- The upright member of a hinge with no play, in the feed and the rocking arm of a microtome. Separate level strips beside it take thrust and side load.
- Datum: the hinge's axis, halfway between two flat seats. The seats are 10 mm apart, each 12.5 mm high.
- Each seat has two M4 threads, 22 mm apart, 11.25 mm from the axis. Their screws press a clamp on the member, as high as the seat and level with its edge at the gap.
- Room: 40 mm wide between the level strips; 36 mm high, as another hinge follows.
- Motion: about 6.5° one way and 5° the other every stroke, up to 40 strokes a minute. With the feed at its end the total reaches 10.6°.
- Load: up to 270 N along the member, either way, in a stall.
- Dry, -35 to 30 °C.
- Make 300 a year.

Bending is the only movement, so stress follows stiffness, thickness and free length. Mill-hardened beryllium copper is strong for its modulus of 130 GPa and needs no heat treatment after cutting.

At 0.3 mm thick over the 10 mm gap, each stroke's swing of 11.5° gives 130,000 x 0.3 x 0.1/(2 x 10) = ±195 MPa, and the 10.6° extreme gives 361 MPa. Doubling the thickness would double both. Fatigue life remains to be tested.

The leaf is 38 mm wide, which leaves 1 mm to each level strip, and 35 mm high, so that it fills both seats. Even in compression it is safe: with clamped ends it buckles at about 4,400 N, against 270 N.

Four 4.2 mm holes clear the M4 screws. Outline and holes are photo-etched, with 2 mm corners, because a laser would soften the hardened edge and give off toxic beryllium fume. The leaf is then tumbled wet, because a ridge left on the bending edge would start a crack.

The model, in FreeCAD:

```python
"""Hinge leaf, drawn lying flat: y is up in use, and the hinge's axis runs along x at y = 0, halfway through the thickness."""

import FreeCAD as App
import Part
from FreeCAD import Vector

LEAF_T, LEAF_FREE, LEAF_GRIP, LEAF_W, LEAF_SCREW_Y = 0.3, 10, 12.5, 38, 11

length = LEAF_FREE + 2 * LEAF_GRIP
leaf = Part.makeBox(LEAF_W, length, LEAF_T, Vector(-LEAF_W / 2, -length / 2, 0))
corners = [e for e in leaf.Edges if e.BoundBox.ZLength > LEAF_T / 2]
leaf = leaf.makeFillet(2, corners)

holes = [
    Part.makeCylinder(4.2 / 2, LEAF_T + 2, Vector(x, y, -1))
    for x in (-LEAF_SCREW_Y, LEAF_SCREW_Y)
    for y in (-(LEAF_FREE + LEAF_GRIP) / 2, (LEAF_FREE + LEAF_GRIP) / 2)
]
leaf = leaf.cut(holes)

result = leaf
Part.show(result)
```
